The front wall of a dry valve box on an underwater crawler stands 220 mm high on the deck, up to the lid's flange, across the front ends of side walls whose outer faces are 180 mm either side of the middle, and also steadies two lift cylinder brackets whose inner faces are 255 from the middle, each pressing down on it with up to 12 kN. A valve manifold, 348 mm wide, seals against its outside on a gasket with M6 threads at 0, 75 and 150 either side at heights 32 and 186, and at 150 either side at height 109; its coils, a cluster 250 x 108 centred at 109, reach into the box. Hoses up to 32 mm thick pass beside the box, 206 to 238 from the middle and up to 130 high; the water is 8 m deep, and we make 40 a year.

One plate can be both box wall and bracket support, so I give it wings. It is 7.94 mm S235, laser-cut, drilled and welded to deck, sides, lid flange and brackets. The wall is 404 wide up to 136 mm, which leaves 4 mm beside the hoses; above that the wings reach out over them to the brackets. Each wing is 84 deep. With 12 kN at its tip, 53 mm from the root, it sees 12,000 x 53 / 9,340 = 68 MPa, and an 18 mm radius eases the inner corner. The window is 264 x 120, 6 to 7 mm clear of the coils all round. Twelve 6.6 mm holes round it take M6 screws from the dry side, so the manifold pulls down evenly on its gasket and no screw head sits in the water.

The model, in build123d:

```python
"""Box front. The manifold is bolted against its outside, and only the coils reach through into the dry box. Its wings reach over the hoses and carry the cylinder brackets.
Drawn flat, with the dry face at z = 0; y is the height above the underside of the tracks, and the deck's top lies at y = 256.35."""

from build123d import *

PLATE = 6.35
THICK = 7.94
HEAVY = 9.53
CLEAR = {3: 3.4, 4: 4.5, 5: 5.5, 6: 6.6, 8: 9, 10: 11, 12: 13.5, 16: 17.5}
DECK_Z = 250
DECK_TOP = DECK_Z + PLATE
BOX_TOP = 476
WING_ROOT = 202
WING_Z = 392
CYLINDER_X = 260
CUT = Mode.SUBTRACT


def spread(first, last, count):
    return [first + (last - first) * k / (count - 1) for k in range(count)]


def rim_of(us, vs):
    """The points of a grid that lie on its rim."""
    return [(u, v) for u in us for v in vs if u in (us[0], us[-1]) or v in (vs[0], vs[-1])]


def holes(d, points):
    """Round holes in the sketch at hand."""
    with Locations(*points):
        Circle(d / 2, mode=CUT)


def outline(*points):
    """A polygon in the sketch at hand; a third number rounds that corner."""
    face = Face(Wire.make_polygon([p[:2] for p in points]))
    face = face if face.normal_at().Z > 0 else Face(Wire.make_polygon([p[:2] for p in points[::-1]]))
    for p in points:
        if len(p) > 2:
            face = face.fillet_2d(p[2], [face.vertices().sort_by_distance(p[:2])[0]])
    add(face)


def plate(flat, thickness):
    with BuildPart() as piece:
        extrude(flat.sketch, thickness)
    return piece.part


WING_X = CYLINDER_X - HEAVY / 2
COIL_WINDOW, COILS_Z = (264, 120), 365
MANIFOLD_SCREWS = rim_of(spread(-150, 150, 5), spread(COILS_Z - 77, COILS_Z + 77, 3))


def coil_window():
    with Locations((0, COILS_Z)):
        RectangleRounded(*COIL_WINDOW, 15, mode=CUT)
    holes(CLEAR[6], MANIFOLD_SCREWS)


half = [(WING_ROOT, DECK_TOP), (WING_ROOT, WING_Z, 18), (WING_X, WING_Z), (WING_X, BOX_TOP)]
with BuildSketch() as flat:
    outline(*half, *[(-x, *rest) for x, *rest in half[::-1]])
    coil_window()

result = plate(flat, THICK)
```
